Two leads of up to 7 mm run beneath the lower of a monitor arm's two lifting links. Design the trough that hides and carries them. It should come off by hand.

Datum: the link's rear pivot, with the link laid level.

- The link is 39 mm wide outside. Its underside lies 18 mm below the pivot line as far as 115 mm along, then rises steadily to 10.5 mm below at 258 mm.
- Each side has a 5 mm round hole at 110.5 mm, 3.2 mm below the line, and a slot of 6.2 mm along the link by 5 mm at 247 mm, on the line.
- At the front pivot, 258 mm along on the line, a screw head 11 mm across stands 1.5 mm out from each side.
- With the arm raised, the skirts of the upper link come down outside the lower one to 5.5 mm above the pivot line. Stay below them.

The leads weigh little, but the cover is seen from every side. It is used indoors, and 60,000 are needed a year.

A light trough that springs on and off by hand suits moulded ABS with 2 mm walls.

It has four ears, each with a peg pointing inward. The pegs are 4.9 mm across and enter the link by about 1.1 mm, so the walls need to spread only that far. The rear pegs fit round holes and locate the cover. The front ones lie in the slots, which take up scatter in the 136.5 mm between them.

The ears end 4 mm above the pivot line at most, 1.5 mm short of the upper link's skirts. The front ears pass outside the pivot's screw heads with about 0.6 mm to spare. The floor tilts 2° to follow the rising link and leaves at least 8 mm of height under it, enough for 7 mm leads side by side.

The pegs would be undercuts in a straight pull. They are therefore half round, with a relief running from each to its ear's end, and one slide at each end of the mould forms a pair.

The model, in FreeCAD:

```python
"""Upper cover. In the lower link's frame."""

from math import radians, sin, tan
import FreeCAD as App
import Part
from FreeCAD import Vector

PLASTIC = 2  # wall thickness
TRAY_HALF, TRAY_AT, TRAY_TILT, TRAY_PEGS = 23.6, (117.5, -17.3), 2, ((110.5, -3.2), (247, 0))


def lean(length, angle):
    return length * tan(radians(angle))


def outline(*corners):
    """A closed outline through corners (x, y) or (x, y, radius)."""
    points = [Vector(c[0], c[1], 0) for c in corners]
    edges, ends = [], []
    for i, corner in enumerate(corners):
        point = points[i]
        if len(corner) == 2:
            ends += [point, point]
            continue
        radius = corner[2]
        back = (points[i - 1] - point).normalize()
        ahead = (points[(i + 1) % len(points)] - point).normalize()
        half_angle = back.getAngle(ahead) / 2
        start = point + back * (radius / tan(half_angle))
        end = point + ahead * (radius / tan(half_angle))
        middle = point + (back + ahead).normalize() * (radius / sin(half_angle) - radius)
        edges.append(Part.Arc(start, middle, end).toShape())
        ends += [start, end]
    ends = ends[1:] + ends[:1]
    edges += [Part.LineSegment(a, b).toShape() for a, b in zip(ends[::2], ends[1::2])]
    return Part.Face(Part.Wire(Part.sortEdges(edges)[0]))


def both_sides(*corners):
    """The same corners, followed by their mirror images about x = 0."""
    return [*corners, *[(-c[0], *c[1:]) for c in reversed(corners)]]


def tray_side():
    side = outline((104.2, -3.2, 4.4), (110.5, 3.1, 4.4), (126.8, -13.2, 4), (238.6, -8.3), (242.3, -4), (242.6, 4), (262, 4, 3), (266.5, -2, 5), (238, -30.5), (131.5, -30.5))
    side.Placement = App.Placement(Vector(0, -30, 0), App.Rotation(Vector(1, 0, 0), 90))
    return side.extrude(Vector(0, 60, 0))


def tray_section(inset, top):
    """The cover's trough: upright walls over slanted ones."""
    half = TRAY_HALF - inset
    section = outline(*both_sides((14 - 0.4 * inset, inset - 10.5, 3 - inset), (half - 0.3, 0.4 * inset, 3 - inset), (half - 0.3 + lean(top, 1), top)))
    section.Placement = App.Placement(Vector(-30, 0, 0), App.Rotation(Vector(1, 1, 1), 120))  # x, y to y, z
    trough = section.extrude(Vector(200, 0, 0))
    trough.rotate(Vector(0, 0, 0), Vector(0, 1, 0), -TRAY_TILT)
    trough.translate(Vector(TRAY_AT[0], 0, TRAY_AT[1]))
    return trough


def peg_relief(x, z, reach):  # it runs from the peg to its ear's end, so that slides can form the pegs
    corners = both_sides((17.3, z - 17), (TRAY_HALF - 1.9, z - 12.2), (TRAY_HALF - 1.9, z + 6))
    near = Part.makePolygon([Vector(x, *c) for c in corners + corners[:1]])
    far = near.makeOffset2D(lean(abs(reach), 0.7), join=2).Wires[0]
    far.translate(Vector(reach, 0, 0))
    return Part.makeLoft([near, far], True, True)


def half_pegs(x, z, reach):  # half-round pegs
    profile = [(0, 0), (3, 0), (3, 2.3), (2.45, 2.6), (2.45, 3.4), (2, 3.8), (0, 3.8), (0, 0)]
    points = [Vector(x, 1.3 - TRAY_HALF + y, z + r) for r, y in profile]
    # the axis points along y or against it, so that the peg bulges towards reach
    peg = Part.Face(Part.makePolygon(points)).revolve(Vector(x, 0, z), Vector(0, reach, 0), 180)
    return [peg, peg.mirror(Vector(0, 0, 0), Vector(0, 1, 0))]


cover = tray_section(0, 30).cut(tray_section(PLASTIC, 31)).common(tray_side())
for (x, z), reach in zip(TRAY_PEGS, (-60, 60)):
    cover = cover.cut(peg_relief(x, z, reach)).multiFuse(half_pegs(x, z, reach)).removeSplitter()

result = cover
Part.show(result)
```
